Four joints in a bag gripper need a pin each: both ends of two air cylinders. Station staff must be able to take the pins out with hand tools when a cylinder is changed.

Datum: one outer face of the fork.
- Fork: 28.6 mm wide, with 12 mm bores through both lugs. The slot in its middle is 13.2 mm wide at one end of the cylinder and 10.3 mm at the other.
- In the slot sits an eye with a bronze bush, 12 mm bore and 8 mm long.
- Load: 1,870 N across the pin, in both directions, while the joint rocks at every bag.
- Lime and carbon dust, no washing.

That makes 400 pins a year.

The wider slot is the worse case. The force sits on 8 mm of bush between lugs whose middles are 21 mm apart, which bends a 12 mm pin with about 47 MPa. So plain 304 is enough, and it does not rust fast in its bores.

The pin is turned from bar to 11.95 mm, which slides in by hand. A head, 17 mm across and 3 mm thick, stops it at one side. At the other a groove of 9 mm diameter, 1.3 mm wide, takes an E-clip that a screwdriver removes.

The groove starts 29 mm from the head, 0.4 mm beyond the fork, so the clip is never squeezed. The pin runs on to 33 mm, which leaves 2.7 mm of metal behind the groove, including a 1 mm chamfer for entry.

The part in build123d (millimetres):

```python
"""Clevis pin."""

from build123d import *

PIN = 12
STANDING = (Align.CENTER, Align.CENTER, Align.MIN)


def disc(d, z0, z1, mode=Mode.ADD):
    with Locations((0, 0, z0)):
        Cylinder(d / 2, z1 - z0, align=STANDING, mode=mode)


def chamfered(section):
    """Corners (r, z) of a turned section; a third number chamfers that corner."""
    points = []
    for k, corner in enumerate(section):
        here = Vector(corner[:2])
        for other in (section[k - 1], section[(k + 1) % len(section)]) if len(corner) > 2 else (None,):
            point = here + (Vector(other[:2]) - here).normalized() * corner[2] if other else here
            points.append((point.X, point.Y))
    return points


def polygon(points):
    """A closed outline in the open sketch, whichever way round its points run."""
    turn = sum(a[0] * b[1] - a[1] * b[0] for a, b in zip(points, [*points[1:], points[0]]))
    Polygon(*(points if turn > 0 else points[::-1]), align=None)


def turned(section):
    """The half section of a round piece, to be revolved about Z."""
    with BuildSketch(Plane.XZ) as half:
        polygon(chamfered(section))
    return half.sketch


PIN_R, PIN_HEAD, PIN_GROOVE_Z, PIN_L = (PIN - 0.05) / 2, (17, 3), 29, 33
CLIP_GROOVE, CLIP_GROOVE_W = 9, 1.3  # for DIN 6799 size 9
CLEVIS_PIN = [(0, -PIN_HEAD[1]), (PIN_HEAD[0] / 2, -PIN_HEAD[1]), (PIN_HEAD[0] / 2, 0, 0.3), (PIN_R, 0), (PIN_R, PIN_L, 1), (0, PIN_L)]

with BuildPart() as pin:
    revolve(turned(CLEVIS_PIN), Axis.Z)
    disc(PIN, PIN_GROOVE_Z, PIN_GROOVE_Z + CLIP_GROOVE_W, Mode.SUBTRACT)
    disc(CLIP_GROOVE, PIN_GROOVE_Z, PIN_GROOVE_Z + CLIP_GROOVE_W)

result = pin.part
```
